The welded base of a sheet router has one of these along each long side. It carries the table and one side of a travelling gantry.

Positions are from the middle of its length.
- Below: legs 80 mm square, centred 1,210 mm to either side, and an 80 mm post at the middle. The post stands on a lower rail, not on the floor, so don't count on it.
- Above: seven cross bearers, 50 mm wide, at a pitch of 470 mm, each to be carried over its full width.
- Inner face: an 80 mm square tie at each leg, flush with the top.
- Ends: a 3 mm cap on each, with a 5 mm vent, keeps the dust out.
- Everything is welded on.
- Load: 3.5 kN spread along it, and 1.2 kN that travels from end to end.
- The travelling load may bend it by 0.5 mm at most between the legs.
- Height available: 140 mm.
- Indoors, in wood dust. 240 a year.

Stiffness between the legs settles the section. I take 120 x 80 mm box section with a 6 mm wall, standing on its narrow side. Without help from the post, 1.2 kN at the middle of 2,420 mm bends it by 1,200 x 2,420³ / (48 x 210,000 x 4.14 million) = 0.4 mm. An 80 x 80 section with the same wall would give 1.1 mm. Stress is no issue: the travelling load makes about 10 MPa.

The 80 mm width matches the legs, so the sides line up for welding. S235 welds readily.

The length is 6 x 470 + 50 = 2,870 mm, which brings the ends flush with the outer faces of the last bearers. The piece is sawn square and has no holes. All that joins it is welded on, so it needs no drilling and can't be fitted the wrong way round. The legs and the post are as wide as the beam, and the ties are flush with its top, so some of their walls meet its rounded corners, of 10 mm radius. The grooves there must be filled with weld; a plain fillet won't bridge them.

CAD program (FreeCAD, mm):

```python
"""Side beam."""

import FreeCAD as App
import Part
from FreeCAD import Vector

TUBE, TUBE_WALL, TUBE_R = 80, 6, 10  # EN 10219 box section
SIDE_L = 2870
SIDE_H = 120


def rounded_bar(w, h, length, r):
    """A bar with rounded long edges: along x, centred on the origin."""
    bar = Part.makeBox(length, w, h, Vector(-length / 2, -w / 2, -h / 2))
    long_edges = [e for e in bar.Edges if e.BoundBox.XLength > length / 2]
    return bar.makeFillet(r, long_edges)


outside = rounded_bar(TUBE, SIDE_H, SIDE_L, TUBE_R)
inside = rounded_bar(TUBE - 2 * TUBE_WALL, SIDE_H - 2 * TUBE_WALL, SIDE_L, TUBE_R - TUBE_WALL)

result = outside.cut(inside)
Part.show(result)
```
